At the foot of each tie rod in an electrolyzer stack, this part takes up to 41.5 kN from an M24 thread and passes it to the underside of a steel plate, without turning while the rod's upper nuts are tightened. It sits in a pocket 50.5 mm square with 9 mm corner radii, 6 deep, round a 26.5 mm rod hole; the rod ends 47 mm below the pocket's floor and has a 5 mm cross hole 6 mm above its end, for a pin 32 mm long. An M5 thread in the plate, 17.5 mm from the rod's axis in both directions, can keep it in place when the rod is slack. The floor is 58 mm below the pocket's floor, the air is damp, and 1,200 are made a year.

A square head in the square pocket stops the turning. It is 50 mm across and 20 high, with corners cropped by 8 to clear the pocket's radii. It bears on about 1,700 mm², so 41.5 kN gives some 24 MPa.

Below it hangs a round crown, 39 across and 27 high, down to the rod's end. Six slots, 5.5 wide and 9 high, let the pin through at the nearest sixth of a turn. Two flats, 34 mm apart, are cut at one pair of slots, where the pin's ends then lie 1 mm inside them. In the other two pairs the ends lie 3.5 mm inside the crown, and the pin locks just as well.

Each corner of the square has a 5.5 mm hole for the M5 screw. One would do, but with four the nut fits any way round.

Tempered 42CrMo4 bar is turned, tapped and parted, then square and crown are milled. Nickel plating keeps rust off.

The model, in build123d:

```python
"""Anchor nut. A square head over a slotted crown; a cross pin locks it to its rod.
z = 0 is the rod's lower end, 47 below the pocket's floor."""

from build123d import *

M24 = (24, 3)
ROD_D = M24[0]
CROSS_PIN_ANGLE = 60
ANCHOR_AF, ANCHOR_CORNER, ANCHOR_SQUARE_H = 50, 8, 20
ANCHOR_CROWN_D, ANCHOR_CROWN_H = 39, 27
ANCHOR_SLOTS, ANCHOR_SLOT_W, ANCHOR_SLOT_H = 6, 5.5, 9
ANCHOR_NOTCH_AF, ANCHOR_NOTCH_Z, ANCHOR_NOTCH_H = 34, 4, 5
KEEPER_AT = 17.5
KEEPER_HOLE = 5.5
UP = (Align.CENTER, Align.CENTER, Align.MIN)


def cropped_rectangle(length, width, corner):
    with BuildSketch() as outline:
        Rectangle(length, width)
        chamfer(outline.vertices(), corner)
    return outline.sketch


def keeper_holes():
    return GridLocations(2 * KEEPER_AT, 2 * KEEPER_AT, 2, 2)


with BuildPart() as nut:
    Cylinder(ANCHOR_CROWN_D / 2, ANCHOR_CROWN_H, align=UP)
    extrude(Pos(0, 0, ANCHOR_CROWN_H) * cropped_rectangle(ANCHOR_AF, ANCHOR_AF, ANCHOR_CORNER), ANCHOR_SQUARE_H)
    Hole(ROD_D / 2)
    with keeper_holes():  # one in each corner, so that it fits any way round
        Hole(KEEPER_HOLE / 2)
    with BuildSketch():
        with PolarLocations(ANCHOR_CROWN_D / 2, ANCHOR_SLOTS):
            Rectangle(ROD_D, ANCHOR_SLOT_W)
    extrude(amount=ANCHOR_SLOT_H, mode=Mode.SUBTRACT)
    with BuildSketch(Plane.XY.offset(ANCHOR_NOTCH_Z)):
        with PolarLocations(ANCHOR_NOTCH_AF / 2, 2, CROSS_PIN_ANGLE):
            Rectangle(ROD_D, ROD_D, align=(Align.MIN, Align.CENTER))
    extrude(amount=ANCHOR_NOTCH_H, mode=Mode.SUBTRACT)

result = nut.part
```
